- Two scrubbing rollers lie end to end under the nose of a pool robot. This part carries their inner ends.
- Datum: the chassis' mounting face, which looks down, midway between two pilot holes for 2.9 mm screws at ±8 mm across.
- Roller axis: 57.8 mm ahead, 24.5 mm up.
- Roller ends: plain bores, 12.3 mm at the mouth and narrowing to 12.0 mm over 14 mm of depth; their end flanges begin 1.8 mm to each side of the centre plane, the fins at 3.3 mm. The strip between the fins isn't swept, so keep it narrow.
- The mounting face lies in a pocket 27 mm wide and 6 mm deep, which ends 4.6 mm behind the screws. Nothing may hang below the pocket's mouth.
- The chassis' front wall rises about 5 mm ahead of the screws.
- Load: 40 N upward at the axis, half the weight of the 8.2 kg robot, when it is set down on its brushes alone.
- Chlorinated water and grit; 30,000 a year.

The gap between the rollers decides the shape: a flat blade, 3 mm thick, which leaves 0.3 mm to each roller's flange. Glass-filled polypropylene makes so thin an arm stiff and takes up little water.

The blade is deep where the load bends it. Just ahead of the chassis' front wall, 50 mm behind the axis, it is 28 mm deep, so 40 x 50 / (3 x 28² / 6) = 5 MPa. Its rear edge stands close against the chassis' front wall, up to 19 mm above the mounting face, where its rounded corner begins. The wall takes the tilting moment there, 40 x 57.8 / 19 = 122 N, and the small foot doesn't carry it alone.

Two hollow stubs, 12 mm across at the blade and 11.75 mm at their ends, reach 14.5 mm to each side of the centre and run in the rollers' bores. They taper as the bores do, so the play is 0.3 mm all along. The foot is 26 mm wide and sinks into the pocket.

The injection mould parts on the blade's middle plane, so both stubs draw straight out. One slide forms the screw holes.

The model, in CadQuery:

```python
"""Brush support. The origin lies on the floor under the robot's front axle, with y to the rear and z up; the brief's datum is at (0, 27.4, 23)."""

import math
import cadquery as cq

RIB_DRAFT = 0.6
CLEAR = {2.2: 2.6, 2.9: 3.3, 3.9: 4.4}
WHEELBASE = 257
FRONT_R, REAR_R = 67.5, 47.5
BAND = 3
CLEAT = 4.5
FRONT_Z, REAR_Z = FRONT_R + BAND + CLEAT, REAR_R + BAND + CLEAT
LEAN = math.atan2(FRONT_Z - REAR_Z, WHEELBASE)
MODULE = 2
PINION_TEETH, RING_TEETH = 13, 54
GEAR_CENTRES = MODULE * (RING_TEETH - PINION_TEETH) / 2
MESH_ANGLE = 7 * 360 / RING_TEETH
MOTOR_Y = GEAR_CENTRES * math.cos(math.radians(MESH_ANGLE) - LEAN)
MOTOR_Z = FRONT_Z + GEAR_CENTRES * math.sin(math.radians(MESH_ANGLE) - LEAN)
BRUSH_Y, BRUSH_Z = -MOTOR_Y, 2 * FRONT_Z - MOTOR_Z
STUB_D = 12
SUPPORT_SCREWS, SUPPORT_Z, SUPPORT_FOOT = [(-8, 27.4), (8, 27.4)], 23, (13, 23.2, 31.6)  # half width, front, rear; sunk into the belly
BELLY = 17


def taper(height, draft=RIB_DRAFT):
    return abs(height) * math.tan(math.radians(draft))


def stub(d, length, draft=RIB_DRAFT):
    """A round boss or core pin on the brush axis, d across at the centre plane, narrowing toward both ends."""
    end = d / 2 - taper(length, draft)
    return (
        cq.Workplane("XY", origin=(0, BRUSH_Y, BRUSH_Z))
        .polyline([(-length, 0), (-length, end), (0, d / 2), (length, end), (length, 0)])
        .close()
        .revolve(360, (0, 0, 0), (1, 0, 0))
    )


half, front, rear = SUPPORT_FOOT
# y, z, fillet radius
arm = [
    (BRUSH_Y - 13, BRUSH_Z + 13, 12),
    (BRUSH_Y - 13, BRUSH_Z - 7, 8),
    (8, BELLY, 6),
    (rear, BELLY, 1),
    (rear, SUPPORT_Z - 0.2, 0),
    (22.5, SUPPORT_Z - 0.2, 0),
    (22.3, 44, 3),
    (BRUSH_Y + 6, BRUSH_Z + 13, 10),
]
part = (
    cq.Workplane("YZ", origin=(-1.5, 0, 0))
    .polyline([(y, z) for y, z, _ in arm])
    .close()
    .extrude(3)
)
for y, z, radius in arm:
    if radius:
        part = part.edges(cq.selectors.NearestToPointSelector((0, y, z))).fillet(radius)

foot = (
    cq.Workplane("YZ")
    .polyline([
        (front, SUPPORT_Z - 3.2),
        (rear, SUPPORT_Z - 3.2),
        (rear, SUPPORT_Z + 0.05),
        (front, SUPPORT_Z + 0.05),
    ])
    .close()
    .extrude(half, taper=RIB_DRAFT)
)
screws = (
    cq.Workplane("XY")
    .workplane(offset=BELLY)
    .pushPoints(SUPPORT_SCREWS)
    .circle(CLEAR[2.9] / 2)
    .extrude(SUPPORT_Z + 1 - BELLY)
)

result = (
    part.union(stub(STUB_D + 0.05, 14.5))
    .union(foot)
    .union(foot.mirror("YZ"))
    .cut(stub(7, 15, -RIB_DRAFT))
    .cut(screws)
)
```
